The head of a service robot turns on a vertical spindle, and this part holds the spindle's two bearings on the neck plate. Zero is the plate's top face. The plate is 4 mm thick, with a 37.2 mm centre hole and four 3.4 mm holes on a 22 mm radius. The bearings, 25 x 37 x 7 mm, have their lower faces at 6 and 31 mm. A rotating sleeve of 28 mm diameter comes up through the plate to the lower one. A flat retainer with three 3.4 mm holes on a 22 mm radius closes the top at 38 mm. A servo's flat side stands 25.75 mm ahead of the axis. Design for a 50 N sideways push 193 mm up. 100 a year, indoors.

The push puts about 50 x 183.5 / 25 = 367 N on the upper bearing, so the two seats must be true to each other more than strong. I bore both as one 37 mm H7 bore, open at the top and 32 mm deep, in one turning set-up. A separate spacer keeps the bearings apart.

The bore ends on a 2 mm shoulder at 6 mm, where the throat narrows to 33 mm. That carries the lower outer ring and leaves the rotating sleeve 2.5 mm a side. A spigot of 37 mm diameter, 2 mm long, centres the housing in the plate.

The outside is 51 mm, because the servo allows no more: 0.25 mm remains. The wall is then 7 mm, and M3 threads on the 22 mm radius sit in its middle with 2 mm on either side. Four enter from below and three from above, each 8 mm deep.

Aluminium 6061 turns easily and keeps the neck light.

The part in FreeCAD (millimetres):

```python
"""Neck housing."""

import FreeCAD as App
import Part
from FreeCAD import Vector
from math import cos, radians, sin

SHOULDER_Z = 1150
HOUSING_HIGH = 24
NECK_PLATE_Z, NECK_PLATE_T = SHOULDER_Z + HOUSING_HIGH, 4
NECK_PLATE_TOP = NECK_PLATE_Z + NECK_PLATE_T
NECK_BEARING, NECK_BEARINGS, NECK_HOUSING_D, NECK_SPIGOT, NECK_CIRCLE = (25, 37, 7), (1184, 1209), 51, 37, 22  # 6805
NECK_HOUSING_TOP = NECK_BEARINGS[1] + NECK_BEARING[2]

PITCH = {3: 0.5}
Z = Vector(0, 0, 1)


def at_z(points, z):
    return [Vector(x, y, z) for x, y in points]


def circle(r, angles):
    return [(r * cos(radians(a)), r * sin(radians(a))) for a in angles]


def pilot(d, depth):
    """Diameter and full depth of the drill that goes first."""
    return d - PITCH[d], depth + 3 * PITCH[d]


def drill(body, d, points, way, depth):
    """Cuts blind tapped holes, which end in the drill's point."""
    pilot_d, pilot_depth = pilot(d, depth)
    for p in points:
        body = body.cut(Part.makeCylinder(d / 2, depth, p, way))
        body = body.cut(Part.makeCylinder(pilot_d / 2, pilot_depth, p, way))
        body = body.cut(Part.makeCone(pilot_d / 2, 0, 0.3 * pilot_d, p + way * pilot_depth, way))
    return body


def stepped(steps, edge=0.5, start=0):
    """The flank of a shaft from (diameter, end) steps, chamfered at both ends; a negative edge makes it a bore's."""
    points, z = [], start
    for d, end in steps:
        points += [(d / 2, z), (d / 2, end)]
        z = end
    (r0, z0), (r1, z1) = points[0], points[-1]
    return [(r0 - edge, z0), (r0, z0 + abs(edge)), *points[1:-1], (r1, z1 - abs(edge)), (r1 - edge, z1)]


NECK_SCREWS, NECK_RETAINER_SCREWS = circle(NECK_CIRCLE, (45, 135, 225, 315)), circle(NECK_CIRCLE, (90, 210, 330))
NECK_HOUSING_L = NECK_HOUSING_TOP - NECK_PLATE_TOP
outer = stepped([(NECK_SPIGOT, 0), (NECK_HOUSING_D, NECK_HOUSING_L)], start=-2)
inner = stepped([(33, NECK_BEARINGS[0] - NECK_PLATE_TOP), (NECK_BEARING[1], NECK_HOUSING_L)], -0.5, start=-2)  # H7

profile = [Vector(r, 0, z) for r, z in outer + inner[::-1]]
round_piece = Part.Face(Part.makePolygon(profile + profile[:1])).revolve(Vector(0, 0, 0), Z, 360)
round_piece = drill(round_piece, 3, at_z(NECK_SCREWS, 0), Z, 8)
round_piece = drill(round_piece, 3, at_z(NECK_RETAINER_SCREWS, NECK_HOUSING_L), Z * -1, 8)

result = round_piece
Part.show(result)
```
